Two small DC relays in a breaker's control circuit each need a hinged flap that a coil pulls down through 6°.

Take the hinge as datum. Its pin is 3 in diameter and crosses a U-shaped steel frame 23 wide inside, whose sides bring the flux in. The coil's core, 10 in diameter, is centred 18 from the hinge, and a brass shim on its end lies 2.5 below the hinge's axis. On the other side, 10 behind the hinge, a return spring 6 in outside diameter pulls down with about 5 N on a 3 mm grooved cross pin. An insulating slat carrying the contacts is fixed on top by two 2 mm rivets, 6 ahead of the hinge and 12 apart.

We build 1,200 a year.

The flap is part of the magnetic path, so it is soft mild steel, cut by laser from 5 mm plate. That thickness puts its underside 2.5 below the hinge's axis, flat on the shim when it closes, and leaves 0.9 of steel above and below the hinge hole.

It is 22.6 wide, so only 0.2 of air separates it from each side of the frame, where the flux crosses. Forward it reaches 23, the far edge of the core, and so covers the whole pole.

The tail runs back to 14 and is forked by a slot 7 wide. The spring's hook hangs in the slot on its cross pin, on the flap's centre line, so the pull doesn't twist it.

The hinge hole is 3.2, to swing freely, and the tail's is 3, to grip its pin. Zinc plating finishes it.

The part in CadQuery (millimetres):

```python
"""Relay armature. The spring hangs on a pin across its forked tail."""

import cadquery as cq

PLAY = 0.2
SMALL_PIN_D = 3
CLAPPER_HALF = 11.5
CLAPPER_T = 5
CLAPPER_TAIL = -10
RELAY_CORE_Y = 18
RELAY_CORE_D = 10
CLAPPER_RIVETS = [(-6, 6), (6, 6)]


def patch(x0, x1, y0, y1, height, radius):
    """A plate centred on the XY plane, with rounded corners."""
    return (
        cq.Workplane("XY")
        .center((x0 + x1) / 2, (y0 + y1) / 2)
        .box(x1 - x0, y1 - y0, height)
        .edges("|Z")
        .fillet(radius)
    )


def holes(d, *centres, plane="XY"):
    return cq.Workplane(plane).pushPoints(centres).circle(d / 2).extrude(2 * CLAPPER_HALF, both=True)


result = (
    patch(PLAY - CLAPPER_HALF, CLAPPER_HALF - PLAY, CLAPPER_TAIL - 4, RELAY_CORE_Y + RELAY_CORE_D / 2, CLAPPER_T, 1)
    .cut(patch(-3.5, 3.5, 2 * CLAPPER_TAIL, CLAPPER_TAIL + 4, 2 * CLAPPER_T, 1))
    .cut(holes(2.1, *CLAPPER_RIVETS))
    .cut(holes(SMALL_PIN_D + PLAY, (0, 0), plane="YZ"))
    .cut(holes(SMALL_PIN_D, (CLAPPER_TAIL, 0), plane="YZ"))
)
```
